A costume exoskeleton has a flat aluminium link along the outside of the left forearm. It needs an armoured cover that makes it look like a machine.

Datum: the elbow axis and the link's inner face; x back, y up, z outward, in mm.

- The link is 6 thick. At y = -150 it reaches from x = -28 to 12, and at y = -206 from x = -23 to 9.
- M4 threads in the link at (0, -90) and (-6, -180).
- Four button heads, 7.6 across and 2.2 high, stand on the link at x = -16 and 2, y = -163 and -197.
- A wrist housing begins at y = -204. Keep 45 clear of the elbow axis.
- The elbow bends by 120. The upper arm's cover then lies in front, rounded to a radius of 20 about (-44, -61), from 7 to 25 out.
- Two elastic dummy cords of 4.5 diameter end near (24, -55) and (26, -62), 10.6 out, and leave backward.
- It takes knocks in use, but carries no load. Indoors.
- Five a year.

Five covers with undercut cord sockets suit powder printing in PA12, then paint. No mould would be worth making.

The body runs from y = -203 to -50 and stands 9 above the link. It also reaches 3 below the link's inner face, so that the plate's edge is hidden, except in front above y = -77. There the body is narrower than the link, and clears the folded upper arm by 5. The pocket for the link is 0.3 larger all round.

Two M4 screws hold it. Their heads bear 3 above the link in 8.5 mm counterbores, so an M4 x 8 has 5 mm of thread in the plate. Four blind pockets, 8.5 across, clear the button heads beneath.

A raised panel with three grooves, three short grooves below it, a small catch and two dummy screw heads give the machine look. Under the panel the body is hollowed, and 3 mm is left below the grooves. Each cord is pushed 10 deep into a socket with 1.9 mm walls, where two barbs bite into it.

The part in CadQuery (millimetres):

```python
"""Left forearm cover."""

import math
import cadquery as cq

ARM_PLATE = 6
HUB_R = 21
CLEAR = {3: 3.4, 4: 4.5, 5: 5.5, 6: 6.6}
PRINT_PLAY = 0.3
GLUE_PLAY = 0.2
CORD_WALL, CORD_DEEP, CORD_BARB, BARB_PITCH = 2, 10, 0.6, 3
CORD_SOCKETS = [(4.5, (24 + k / 3, -55 - k, 10.6), (1, 0.3, 0)) for k in (0, 7)]
CUFF_SCREWS = [(-7 + u * 18 / 2, -180 + v * 34 / 2) for u, v in ((-1, -1), (1, -1), (1, 1), (-1, 1))]
ELBOW_STRUT_END = (54, -24)
FOREARM_CORE = [(0, 0, HUB_R), (-10, -150, 18), (-7, -206, 16), (44, -64, -28), (*ELBOW_STRUT_END, 10)]
FOREARM_COVER = [(-22, -92, 10), (-32, -150, 10), (-21, -195, 8), (14, -195, 8), (14, -160, 9), (12, -58, 8), (-4, -58, 8)]
FOREARM_PANEL = [(-17, -100, 4), (-26, -146, 4), (-10, -152, 4), (9, -140, 4), (8, -74, 4), (-3, -74, 4)]
FOREARM_COVER_TOP, FOREARM_SCREWS = 15, [(0, -90), (-6, -180)]
COVER_BEVEL, COVER_SEAT = 4, 3  # a cover screw's head bears this far above the core


def polar(radius, angle):
    return radius * math.cos(math.radians(angle)), radius * math.sin(math.radians(angle))


def tangents(circles):
    """For each circle of an outline, the angles of the outward normal at which the line arrives and leaves."""
    leaves = [math.degrees(math.atan2(b[1] - a[1], b[0] - a[0]) - math.acos((a[2] - b[2]) / math.dist(a[:2], b[:2]))) for a, b in zip(circles, circles[1:] + circles[:1])]
    return [(leaves[k - 1], leaves[k - 1] + ((leaves[k] - leaves[k - 1]) % 360 if c[2] > 0 else -((leaves[k - 1] - leaves[k]) % 360))) for k, c in enumerate(circles)]


def slab(circles, z0, z1, bevel=0.0, grow=0.0):
    arcs = []
    for (u, v, r), (a0, a1) in zip(circles, tangents(circles)):
        offsets = [polar(r + grow, a) for a in (a0, (a0 + a1) / 2, a1)]
        arcs.append([(u + x, v + y) for x, y in offsets])
    start, middle, end = arcs[0]
    outline = cq.Workplane("XY", origin=(0, 0, z0)).moveTo(*start).threePointArc(middle, end)
    for start, middle, end in arcs[1:]:
        outline = outline.lineTo(*start).threePointArc(middle, end)
    solid = outline.close().extrude(z1 - z0)
    return solid.faces(">Z").edges().chamfer(bevel) if bevel else solid


def pegs(d, z0, z1, points):
    return cq.Workplane("XY", origin=(0, 0, z0)).pushPoints(points).circle(d / 2).extrude(z1 - z0)


def studs(points, z):
    """Dummy screw heads, printed with their cover."""
    return pegs(5, z - 1, z + 1.2, points).cut(pegs(2, z, z + 2, points))


def cord_socket(d):
    """The barbed bore for a cord, its mouth at the origin."""
    r = (d + GLUE_PLAY) / 2
    barbs = [(r - bite, z) for z in (-2 * BARB_PITCH - 1, -BARB_PITCH - 1) for bite in (0, CORD_BARB)]
    profile = [(0, -CORD_DEEP), (r - CORD_BARB, -CORD_DEEP), (r, CORD_BARB - CORD_DEEP), *barbs, (r, -1), (r, d), (0, d)]
    return cq.Workplane("XZ").polyline(profile).close().revolve(360, (0, 0, 0), (0, 1, 0))


def make_left_forearm_cover():
    top = FOREARM_COVER_TOP
    cover = slab(FOREARM_COVER, -3, top, COVER_BEVEL).union(slab(FOREARM_PANEL, top - 1, top + 4, 2.5))

    # grooves in the panel and below it
    cover = cover.cut(cq.Workplane("XY", origin=(-5.5, -121, top + 2)).rarray(7, 1, 3, 1).rect(3, 34).extrude(2))
    cover = cover.cut(cq.Workplane("XY", origin=(10, -183.5, top - 2)).rarray(1, 7, 1, 3).rect(12, 3).extrude(2))

    catch = cq.Workplane("XY", origin=(3, -61.5, top + 1)).box(12, 9, 4).edges().chamfer(1)
    cover = cover.union(catch)  # the catch below the elbow
    cover = cover.union(studs([(-26, -166), (-19, -190)], top))
    cover = cover.cut(slab([(-4, -108, 11), (-6, -136, 11)], 0, top - 1))  # hollow

    mouths = [(d, cq.Plane(origin=at, normal=toward)) for d, at, toward in CORD_SOCKETS]
    for d, mouth in mouths:
        cover = cover.union(cq.Workplane(mouth).circle(d / 2 + CORD_WALL).extrude(-CORD_DEEP - CORD_WALL))
    for d, mouth in mouths:
        cover = cover.cut(cq.Workplane(obj=cord_socket(d).val().moved(mouth.location)))

    # room for the core, for the screws that hold the cover, and for the heads of the cuff's screws
    return (
        cover.cut(slab(FOREARM_CORE, -30, ARM_PLATE, grow=PRINT_PLAY))
        .cut(pegs(CLEAR[4], 0, 40, FOREARM_SCREWS))
        .cut(pegs(8.5, ARM_PLATE + COVER_SEAT, 40, FOREARM_SCREWS))
        .cut(pegs(8.5, 0, ARM_PLATE + COVER_SEAT, CUFF_SCREWS))
    )


result = make_left_forearm_cover()
```
